- The recess round an emergency stop button in a mobile robot's end cover. It hides the gap between the cover and the panel behind it.
- Datum: the button's axis, on the panel's outer face.
- The panel is 2 mm thick and has a 16.2 mm hole. The cover's inner face is 31.8 mm away.
- The cover has an opening 48 mm wide and 34 mm high, with 6 mm corners, centred on the axis.
- The button has a 16 mm thread, 9.5 mm long, under a 20 mm collar. Its ring nut, behind the panel, is 4 mm high. The head is 30 mm across, and a hand must get hold of it to twist it free.
- The cover goes on after the panel and may sit a few tenths off.
- Seen from outside, it should match the painted cover.
- Yearly need: 300.

The pocket is a small open box with no load but the button's clamping. At 300 a year a mould wouldn't pay, so it is printed from PA12 powder and painted like the cover. Powder printing needs no draft, and the walls can stand straight.

The inside repeats the cover's opening: 48 x 34 mm with 6 mm corners. That leaves 9 mm on each side of the head for fingers. Walls of 2 mm make the outside 52 x 38 mm, so the rim reaches 2 mm behind the cover's edge all round. If the cover sits a few tenths off, that much of the painted rim shows on one side, but its outer edge stays hidden.

It is 31.2 mm deep, 0.6 mm less than the space, so the cover never presses on it.

The button itself holds it: its collar clamps the floor to the panel, and no screws are needed. The floor is only 1.5 mm thick, because floor, panel and nut take 1.5 + 2 + 4 = 7.5 mm of the 9.5 mm thread. The hole is 16.5 mm.

The part in CadQuery (millimetres):

```python
"""Stop pocket."""

import cadquery as cq

LENGTH = 800
SKIRT_T = 1.2
INSIDE_Y = LENGTH / 2 - SKIRT_T
PANEL_Y = -367
BUTTON_HOLE = 16.2
POCKET_H, POCKET_R, POCKET_WALL, POCKET_FLOOR, POCKET_END = 34, 6, 2, 1.5, 24

width = 2 * POCKET_END
height = INSIDE_Y + PANEL_Y - 0.6

result = (
    cq.Workplane("XY")
    .box(width + 2 * POCKET_WALL, POCKET_H + 2 * POCKET_WALL, height, centered=(True, True, False))
    .edges("|Z")
    .fillet(POCKET_R + POCKET_WALL)
    .cut(
        cq.Workplane("XY", origin=(0, 0, POCKET_FLOOR))
        .box(width, POCKET_H, height, centered=(True, True, False))
        .edges("|Z")
        .fillet(POCKET_R)
    )
    .cut(cq.Workplane("XY").circle((BUTTON_HOLE + 0.3) / 2).extrude(POCKET_FLOOR))
)
```
